- Bulkhead in a survey drone's fuselage, between the battery bay ahead and the avionics bay behind. Heights count from the belly datum, sideways from the centreline.
- It stands on the end of a 1.6 mm thick fuselage rim. The shell round it leaves 202 mm of width and heights 11 to 162 mm, with a rounded belly.
- A 3 mm tray, top at 119, ends here in two 20 mm wide tabs at ±55. Under each, a 3 mm rib has a tab 8 mm deep.
- Tray load: about 90 N down, this end's share of a 1.5 kg payload in a 9 g landing.
- 4 kg of batteries lean on its front through two foam blocks, 52 wide and 20 high, from heights 40 and 108.
- Two 6.3 mm cables pass at 67 left, heights 67 and 74. Thin leads pass at 70 to 83 right, heights 126 to 136. Cooling air flows aft.
- -20 to 45 °C, damp air. 60 a year.

The frame must hold a tray, back up the batteries and still let air and cables through. A flat piece does all that, so it is 3 mm plywood, laser-cut and sealed with varnish. No tool is needed for 60 a year.

The outline follows the shell with 0.5 mm to spare, and its flat top stops at 161.5 mm, under the ceiling.

Each tray tab and rib tab gets one T-shaped slot, cut 0.2 mm oversize. Even if the rib tabs alone took the 90 N, they would press with 45 / (3 × 3) = 5 MPa.

Two windows of 44 × 60 mm pass the heavy cables and most of the air. They leave a spine 80 mm wide between them, so the 52 mm foam blocks bear on solid wood. Of two smaller windows, 27 × 15 mm, the right one takes the thin leads. A slot of 90 × 16 mm above the upper block passes more air; its lower edge is 7 mm clear of the foam.

CAD program (OpenSCAD, mm):

```openscad
// Front frame.

$fn = 96;

PLY = 3;  // frames and trays
FUSELAGE = [
    [-1047, 3, 146, 149, 152, 2, 2],
    [-1044, 8, 140, 149, 159, 2, 2],
    [-1034, 13, 135, 150, 165, 2, 2],
    [-1005, 15, 131, 149, 167, 2, 2],
    [-900, 20, 117, 141, 164, 2.1, 2.1],
    [-720, 31, 95, 128, 160, 2.2, 2.2],
    [-560, 48, 72, 114, 157, 2.6, 2.6],
    [-400, 70, 49, 103, 156, 2.9, 2.9],
    [-270, 85, 33, 96, 159, 3.2, 3.1],
    [-170, 93, 24, 94, 164, 3.4, 3.1],
    [-40, 100, 15, 96, 177, 3.6, 3.1],
    [110, 103, 8, 95, 182, 3.6, 3.1],
    [220, 100, 5, 90, 175, 3.4, 3.1],
    [300, 87, 6, 83, 161, 2.8, 2.8],
    [355, 67, 13, 79, 145, 2.5, 2.5],
    [390, 48, 28, 78, 126, 2.2, 2.2],
    [406, 34, 43, 78, 112, 2.1, 2.1],
    [413, 23, 56, 79, 102, 2, 2],
];
NOSE_SHELL = 1.6;
FRONT_SEAM = 72;
SADDLE_FLOOR = 3;
WING_Z = 165;
TRAY_Z = 119;
TRAY_TABS = [-55, 55];
TAB = 20;
TRAY_RIB_TAB = 8;
FAIRING = 40;  // close rows between two given ones
ARC_STEPS = 16;  // facets in each arc of the outline

function mix(a, b, t) = a + (b - a) * t;

// Close rows on curves that pass through the given ones and never overshoot them.
function faired(rows) =
    let (
        n = len(rows) - 1,
        steps = [for (k = [0:n - 1])
            let (d = rows[k + 1] - rows[k])
            norm([d[0], max([for (i = [1:4]) abs(d[i])])])],
        rates = [for (k = [0:n - 1]) (rows[k + 1] - rows[k]) / steps[k]],
        slopes = [
            rates[0],
            for (k = [1:n - 1]) [for (i = [0:6])
                let (p = rates[k - 1][i], q = rates[k][i])
                p * q > 0 ? 2 * p * q / (p + q) : 0],
            rates[n - 1]
        ]
    )
    [
        for (k = [0:n - 1], i = [0:FAIRING - 1])
            let (t = i / FAIRING, h = steps[k])
            (1 + 2 * t) * pow(1 - t, 2) * rows[k]
                + t * pow(1 - t, 2) * h * slopes[k]
                + t * t * (3 - 2 * t) * rows[k + 1]
                + t * t * (t - 1) * h * slopes[k + 1],
        rows[n]
    ];

// The row at x, drawn in by a wall.
function row_at(rows, x, inset = 0) =
    let (
        fine = faired(rows),
        below = len([for (r = fine) if (r[0] <= x) 1]),
        k = min(max(below, 1), len(fine) - 1),
        a = fine[k - 1],
        b = fine[k],
        row = mix(a, b, (x - a[0]) / (b[0] - a[0])),
        ways = [0, -1, 1, 0, -1, 0, 0]
    )
    [for (i = [0:6]) row[i] + ways[i] * inset * norm([1, (b[i] - a[i]) / (b[0] - a[0])])];

// Evenly spaced points over half a superellipse.
function arch(half, rise, fullness, count = 16) =
    let (
        fine = [for (k = [0:400])
            let (t = k * 180 / 400)
            [half * sign(cos(t)) * pow(abs(cos(t)), 2 / fullness),
             k > 0 && k < 400 ? rise * pow(sin(t), 2 / fullness) : 0]],
        run = [for (s = 0, i = 0; i <= 400;
                    s = s + (i < 400 ? norm(fine[i + 1] - fine[i]) : 0), i = i + 1) s]
    )
    [
        fine[0],
        for (k = [1:count - 1])
            let (
                s = run[400] * k / count,
                i = len([for (r = run) if (r <= s) 1]) - 1
            )
            mix(fine[i], fine[i + 1], (s - run[i]) / (run[i + 1] - run[i])),
        fine[400]
    ];

// Points on the arc from a through b to c, without c itself.
function three_point_arc(a, b, c) =
    let (
        u = b - a,
        v = c - a,
        centre = a + [v[1] * (u * u) - u[1] * (v * v),
                      u[0] * (v * v) - v[0] * (u * u)] / (2 * cross(u, v)),
        p = a - centre,
        q = c - centre,
        sweep = atan2(cross(p, q), p * q)
    )
    [for (i = [0:ARC_STEPS - 1])
        let (t = sweep * i / ARC_STEPS)
        centre + [p[0] * cos(t) - p[1] * sin(t), p[0] * sin(t) + p[1] * cos(t)]];

// The fuselage's section as a chain of arcs: across to the right, height upward.
module frame_outline(x, inset, top) {
    row = row_at(FUSELAGE, x, inset);
    half = row[1];
    low = row[2];
    mid = row[3];
    high = row[4];
    upper = arch(half, high - mid, row[5], 24);
    lower = arch(half, low - mid, row[6], 24);
    points = [
        for (p = upper) p + [0, mid],
        for (i = [len(lower) - 2:-1:0]) lower[i] + [0, mid]
    ];
    difference() {
        polygon([
            for (k = [0:2:len(points) - 3])
                each three_point_arc(points[k], points[k + 1], points[k + 2])
        ]);
        translate([-150, top]) square([300, 200]);
    }
}

// Each takes a tab of the avionics tray, and under it one of its rib.
module tray_slots() {
    rib = PLY / 2 + TRAY_RIB_TAB + 0.1;
    for (y = TRAY_TABS) translate([y, TRAY_Z - PLY / 2]) {
        square([TAB + 0.2, PLY + 0.2], center = true);
        translate([-(PLY + 0.2) / 2, -rib]) square([PLY + 0.2, rib]);
    }
}

module rounded_rectangle(width, height, radius) {
    offset(r = radius)
        square([width - 2 * radius, height - 2 * radius], center = true);
}

linear_extrude(height = PLY) difference() {
    frame_outline(FRONT_SEAM, NOSE_SHELL + 0.5, WING_Z - SADDLE_FLOOR - 0.5);
    tray_slots();
    for (x = [-73, 73])  // leads and cooling air; the buffers bear on the spine between
        translate([x, 131]) rounded_rectangle(27, 15, 5);
    for (x = [-62, 62])
        translate([x, 72]) rounded_rectangle(44, 60, 16);
    translate([0, 143]) rounded_rectangle(90, 16, 7);
}
```
